Each of the two main joints of our robot arm has to know which way home lies, from any position. An inductive sensor, 8 mm across with a 2 mm range on steel, looks along the joint's axis at the part I need from you, from 1 mm away. It must see metal over one whole half of the travel and nothing over the other.

The larger joint turns 140° either way and can run 3° further onto its stop. The sensor's centre is 53 mm from the axis on one joint and 51 mm on the other. The link offers two M3 threads, 42 mm from the axis, at 30° and 120° from the home edge. A reducer housing fills everything inside 36 mm radius, and a rubber buffer sweeps past outside 62 mm. The shop is dry. We need 60 a year, one design for both joints.

The sensor reads its full 2 mm only on steel, so this is a flat piece of 1.5 mm DC01, laser-cut, tumbled and zinc plated against rust.

It is a sector of a ring. The travel to cover is 143°, and half the sensor's face adds about 4.5° at 51 mm radius, so I make the arc 150°. One straight, radial end is the home edge.

The sensor's face spans 47 to 57 mm radius over the two joints. The ring runs from 37.5 to 57.5 mm, which covers that, clears the reducer housing by 1.5 mm and stays 4.5 mm inside the buffer's path. The extra width inward carries the two 3.4 mm screw holes. Low button heads there reach only 45 mm radius, so they pass inside the sensor's face.

The part in CadQuery (millimetres):

```python
"""Home vane."""

import math
import cadquery as cq


def polar(radius, angle, about=(0, 0)):
    return about[0] + radius * math.cos(math.radians(angle)), about[1] + radius * math.sin(math.radians(angle))


CLEAR = {3: 3.4, 4: 4.5, 5: 5.5, 6: 6.6, 8: 9}
VANE_T, VANE_R, VANE_ARC, VANE_SCREW_R, VANE_SCREWS = 1.5, (37.5, 57.5), 150, 42, (30, 120)
VANE_HOLES = [polar(VANE_SCREW_R, angle) for angle in VANE_SCREWS]

inner, outer = VANE_R
vane = (
    cq.Workplane("XY")
    .moveTo(*polar(inner, 0))
    .lineTo(*polar(outer, 0))
    .threePointArc(polar(outer, VANE_ARC / 2), polar(outer, VANE_ARC))
    .lineTo(*polar(inner, VANE_ARC))
    .threePointArc(polar(inner, VANE_ARC / 2), polar(inner, 0))
    .close()
    .pushPoints(VANE_HOLES)
    .circle(CLEAR[3] / 2)
    .extrude(VANE_T)
)

result = vane
```
